- Four of these in each mower are the fixed journals on which the deck's lift cranks swing, through about 53 degrees.
- It stands on the inner face of a steel frame rail, the datum. A 12 mm pin through the rail clamps it endways.
- The crank's hub is 58 mm long and has a polymer bush in each end: 20 mm bore, with a flange 1.5 mm thick. The hub is welded, so the two bores may be slightly out of line.
- Shims of 20 mm bore take up the welded frame's error, up to about 5 mm in all.
- Worst load: about 2.5 kN across the axis, 54 mm from the rail, when the mower backs into a stump.
- Dust and wet clippings get in.
- 2,400 a year.

Hub and flanges measure 61 mm together. A length of 66 mm leaves the 5 mm for shims, and the clamp then closes on the sleeve and never on the crank.

The outside is 19.7 mm. That gives 0.3 mm of play in the bushes, so a hub pulled a little by its welds still turns freely. The bore is 12.2 mm, a sliding fit on the pin.

The sleeve stands out from the rail like a short beam. The stump load gives 2,500 x 54 = 135 N m, and with a section modulus of 640 mm³ that is about 210 MPa. Its end face can only press on the rail, so the pin has to hold it there. A clamp of 25 kN adds 25,000 / 188 = 133 MPa on the pressed side, about 345 MPa in all, and drawn free-cutting bar yields at 375 MPa. The full wall just carries that, but the end face doesn't. Inside its chamfer the face has 158 mm² and a section modulus of 526 mm³, so that clamp keeps it shut only up to 25,000 x 526 / 158 = 83 N m. At the stump load it opens on one side. Even shut, its far edge would bear 25,000 / 158 + 135,000 / 526 = 415 MPa, and with the face partly open it bears about 460 MPa. Free-cutting steel is crushed there, so as drawn the sleeve misses the stump load. It must be made of 42CrMo4, quenched and tempered, which yields only above 600 MPa. It doesn't tip over, which would take 25,000 x 9.35 = 234 N m, but its far edge may dent the rail and slacken the pin. So the pin must be tightened to about 25 kN, and checked after such a knock. The full wall also gives the end face enough width to stand square.

It is a plain turned part, parted off bar and faced to length. I drew it for free-cutting steel, which turns best, but the stump load calls for the 42CrMo4. Zinc plating keeps rust from wearing the bushes, and 0.5 mm chamfers on the outside keep its ends from scraping them.

The model, in FreeCAD:

```python
"""Pivot sleeve."""

import FreeCAD as App
import Part
from FreeCAD import Vector

SLEEVE_D = 20
SLEEVE_PLAY = 0.3
SLEEVE_L = 66
PIN_D = 12


def sleeve_profile(bore, d, length, edge=0.4):
    r, big = bore / 2, d / 2
    return [(r, 0), (big - edge, 0), (big, edge), (big, length - edge), (big - edge, length), (r, length)]


profile = sleeve_profile(PIN_D + 0.2, SLEEVE_D - SLEEVE_PLAY, SLEEVE_L, 0.5)

points = [Vector(x, 0, z) for x, z in profile]
face = Part.Face(Part.makePolygon(points + [points[0]]))
result = face.revolve(Vector(0, 0, 0), Vector(0, 0, 1), 360)

Part.show(result)
```
